A hatch covers the controls of a mower. It must open by 110 degrees round the edge of a fixed console nose, with the pivot hidden under that nose. Positions are from the pivot's axis with the hatch shut; y runs to the rear.

- Bearings for 5 mm pins, 2.4 mm wide, at x ±48.
- The nose's rear edge is 18.5 mm back and up to 9.5 mm above the axis. Its underside, the open hinge's stop, is 5.4 mm above the axis at x ±45.
- A level floor lies 26 mm below.
- Hatch: boss faces 5 mm below the axis, with 2.9 mm screws at y 35, x ±25 and ±40.
- A knob, 40 mm across, stands at y 56.6 and must stay clear.
- The open hatch may be pushed with 20 N at its edge, 227 mm from the axis. The hinge then stops against the nose.
- Rain gets in. 10,000 a year.

A straight arm would strike the nose's edge, which lies about 20.8 mm from the pivot. The hinge is therefore a swan neck: it drops from the pins, passes below the edge on an inner radius of 21 mm and comes up to a foot under the hatch. Its outer radius of 24.5 mm leaves 1.5 mm above the floor.

The push on the open hatch sets the section. 20 N x 227 mm = 4.5 N m bends a neck 90 mm wide and 3.5 mm thick at 4,540 / 184 = 25 MPa. Glass-filled nylon carries that and doesn't rust, and injection moulding makes neck, foot and both pins in one piece.

The foot is 3 mm thick and has four slightly long holes for the screws. A round cut of 44 mm leaves 2 mm round the knob.

With the hatch shut the arm leans 15 degrees further forward than in the mould. There its face stands 3.5 degrees off the draw, so the steel halves close without rubbing.

The model, in build123d:

```python
"""Hatch hinge. A swan neck about its own axis x, so that the hatch swings clear of the console's nose. It is drawn as it leaves the mould, with its arm upright."""

import math
from build123d import *

WALL = 3
DRAFT = 1
SMALL_CLEAR = 3.2
HINGE_Y = -88
HINGE_Z = 242
HINGE_W = 90
HINGE_PIN = 5
HINGE_R = 21
HINGE_T = 3.5
HINGE_ARM = -86.5
HINGE_LEAN = 15  # with the hatch shut, the arm leans this much further forward than in the mould
HINGE_FOOT_Z, HINGE_FOOT_Y, HINGE_SCREWS = 237, (-66.5, -48), [(x, -53) for x in (-40, -25, 25, 40)]
CUTTER_Y = -146
MODULE = 2
KNOB_TEETH = 60
PINION_TEETH = 16
GEAR_PLAY = 0.3
SCREW_OFFSET, SCREW_TURN = 48, 29  # these and the gears' sizes above only serve to place the knob, KNOB_Y
SCREW_X, SCREW_Y = -SCREW_OFFSET * math.sin(math.radians(SCREW_TURN)), CUTTER_Y + SCREW_OFFSET * math.cos(math.radians(SCREW_TURN))
KNOB_Y = round(SCREW_Y + math.sqrt((MODULE * (KNOB_TEETH + PINION_TEETH) / 2 + GEAR_PLAY) ** 2 - SCREW_X ** 2), 1)
KNOB_D = 40


def tan(degrees):
    return math.tan(math.radians(degrees))


def polar(r, degrees):
    return (r * math.cos(math.radians(degrees)), r * math.sin(math.radians(degrees)))


def turned(*profile):
    """A solid of revolution about z, through (r, z)."""
    with BuildPart() as p:
        with BuildSketch(Plane.XZ):
            Polygon(*profile, align=None)
        revolve(axis=Axis.Z)
    return p.part


def peg(d, z0, z1, draft=DRAFT):
    """A round boss or core pin, d across at z0, that narrows toward z1."""
    return turned((0, z0), (d / 2, z0), (d / 2 - abs(z1 - z0) * tan(draft), z1), (0, z1))


def prism(outline, z0, z1, draft=DRAFT):
    """A drafted body that has this outline at z0 and narrows toward z1."""
    with BuildPart() as p:
        extrude(Pos(0, 0, z0) * outline, amount=abs(z1 - z0), dir=(0, 0, 1), taper=draft)
        if z1 < z0:
            mirror(about=Plane.XY.offset(z0), mode=Mode.REPLACE)
    return p.part


def oblong(w, l, r=0):
    with BuildSketch() as s:
        RectangleRounded(w, l, r) if r else Rectangle(w, l)
    return s.sketch


def pad(w, l, r, z0, z1, draft=DRAFT):
    """A block with round corners, w by l at z0, that narrows toward z1."""
    return prism(oblong(w, l, r), z0, z1, draft)


foot, inner, outer, shut = HINGE_FOOT_Z - HINGE_Z, HINGE_R, HINGE_R + HINGE_T, Rot(HINGE_LEAN, 0, 0)
seen = lambda y: (shut * Pos(0, y - HINGE_Y, foot - WALL / 2)).position.Y  # a place on the foot, seen along the draw
face, bend = HINGE_PIN / 2 + 0.05, 1.5  # the arm's inner face, from the axis; the inside radius at each end of the neck
elbow, ankle = Vector(*polar(inner, HINGE_ARM + math.degrees(math.asin(face / inner)))), Vector(*polar(outer, HINGE_LEAN + math.degrees(math.asin((foot - WALL) / outer))))
with BuildPart() as p:
    with BuildSketch(Plane.YZ.offset(-HINGE_W / 2)) as s:
        Circle(outer)
        Circle(inner, mode=Mode.SUBTRACT)
        with Locations(Rot(0, 0, HINGE_LEAN)):
            Polygon((0, foot), (-20, -40), (50, -40), (50, foot), align=None, mode=Mode.INTERSECT)
            with Locations((inner, foot)):
                Rectangle(25, WALL, align=(Align.MIN, Align.MAX))
        with Locations(Rot(0, 0, HINGE_ARM) * Pos(0, face - HINGE_T)):
            Rectangle(40, 20, align=(Align.MIN, Align.MAX), mode=Mode.SUBTRACT)
            Rectangle(inner + 1, HINGE_T, align=Align.MIN)
        Circle(HINGE_PIN / 2)
        corner = lambda at: s.vertices().sort_by_distance(at)[0]
        fillet([corner(elbow), corner(ankle), corner((face - HINGE_T, -HINGE_PIN / 2, 0))], bend)
        fillet(s.vertices().sort_by(Axis.Y)[0], bend + HINGE_T)
    extrude(amount=HINGE_W)
    with Locations((0, seen(HINGE_FOOT_Y[1]) - 50)):
        add(pad(HINGE_W, 100, 2, 7, -30, 0.6), mode=Mode.INTERSECT)
    Cylinder(HINGE_PIN / 2, HINGE_W + 10, rotation=(0, 90, 0))
    with Locations((0, seen(KNOB_Y))):
        add(peg(KNOB_D + 4, -6, 7, 0.6), mode=Mode.SUBTRACT)
    with Locations(*[(x, seen(y)) for x, y in HINGE_SCREWS]):
        add(pad(SMALL_CLEAR, SMALL_CLEAR + 0.7, 1.55, -6, 6, 0), mode=Mode.SUBTRACT)

result = p.part
```
